A smooth-barrel proximity switch, 8 mm in diameter and 30 mm long, gives a robot's shoulder its home position and needs a holder on the front of a 15 mm thick upright plate; 600 are needed a year. Measured from the shoulder axis, the barrel stands upright 14 mm to the side, its tip 46.5 mm up and its centre line 13 mm in front of the plate, which offers an M4 clearance hole behind the barrel at 55 mm up and a 3 mm dowel, standing 5 mm proud, 8 mm nearer the axis. A flag sweeps past below at up to 46.6 mm radius, the plate ends 71 mm up, and the switch must slide for setting and then stay put under the arm's jolts.

The switch has to be adjustable in height but fixed in every other direction. A plain block, 24 x 11 x 21 mm, does that with one reamed 8.02 mm bore, in which the barrel slides. Its lower face lies 49.5 mm from the shoulder's level, clear of the flag.

It is milled from aluminium, tumbled and anodised. The M4 screw from behind the plate pulls it on, and the dowel in a 6 mm deep reamed hole stops it from turning, which a single screw would not.

A second M4 thread comes in from the front, through the 4 mm of metal before the barrel, for a set screw that clamps the switch. It stays within reach when the plate is mounted. Both threads run into the bore, so the taps have somewhere to go.

The model, in build123d:

```python
"""Sensor holder. The origin lies on the barrel's centre line, 14 to the side of the shoulder axis and 55 above it; x points away from that axis, y up and z forward from the plate."""

from collections import namedtuple
from build123d import *

PLATE_FRONT = -13
SENSOR_D = 8
HOLDER_SIZE = (24, 11, 21)
HOLDER_DOWEL = 8
GLAND_THREAD = 20
PITCH = {2: 0.4, 2.5: 0.45, 3: 0.5, 4: 0.7, 5: 0.8, 6: 1, 8: 1.25, GLAND_THREAD: 1.5}
TAP_DRILL = {2: 1.6, 2.5: 2.05, 3: 2.5, 4: 3.3, 5: 4.2, 6: 5, 8: 6.8, GLAND_THREAD: 18.5}
SLIP = 0.02
Y = Vector(0, 1, 0)
Z = Vector(0, 0, 1)
ADD, CUT = Mode.ADD, Mode.SUBTRACT
STANDING = (Align.CENTER, Align.CENTER, Align.MIN)


def block(x0, x1, y0, y1, z0, z1, mode=ADD):
    with Locations(((x0 + x1) / 2, (y0 + y1) / 2, (z0 + z1) / 2)):
        Box(abs(x1 - x0), abs(y1 - y0), abs(z1 - z0), mode=mode)


Holes = namedtuple("Holes", "kind d at way depth through sink", defaults=(False, None))


def pilot_of(row):
    """Diameter and depth of the drilled hole under a thread or a reamed seat."""
    if row.kind == "tap":
        return TAP_DRILL[row.d], row.depth + 3 * PITCH[row.d]
    return (row.d, row.depth) if row.kind == "drill" else (round(row.d - 0.2, 1), row.depth + (row.kind == "ream"))


def holes(rows):
    for row in rows:
        steps = [(row.d, row.depth)] + ([] if row.through or row.kind in ("drill", "dowel") else [pilot_of(row)]) + ([row.sink] if row.sink else [])
        with Locations(*[Plane(p, z_dir=-row.way) for p in row.at]):
            for d, depth in steps:
                Cylinder(d / 2, depth, align=STANDING, mode=CUT)
            if row.kind == "dowel":
                with Locations((0, 0, row.depth)):
                    Cone(pilot_of(row)[0] / 2, 0, 0.3 * pilot_of(row)[0], align=STANDING, mode=CUT)


HOLDER_HOLES = [
    Holes("ream", SENSOR_D + SLIP, [(0, HOLDER_SIZE[1] / 2, 0)], Y, HOLDER_SIZE[1], True),
    Holes("tap", 4, [(0, 0, PLATE_FRONT)], -Z, -PLATE_FRONT - SENSOR_D / 2 + 0.6, True),
    Holes("tap", 4, [(0, 0, PLATE_FRONT + HOLDER_SIZE[2])], Z, PLATE_FRONT + HOLDER_SIZE[2] - SENSOR_D / 2 + 0.6, True),
    Holes("ream", 3 + SLIP, [(-HOLDER_DOWEL, 0, PLATE_FRONT)], -Z, 6)]

with BuildPart() as holder:
    w, h, reach = HOLDER_SIZE
    block(-w / 2, w / 2, -h / 2, h / 2, PLATE_FRONT, PLATE_FRONT + reach)
    holes(HOLDER_HOLES)

result = holder.part
```
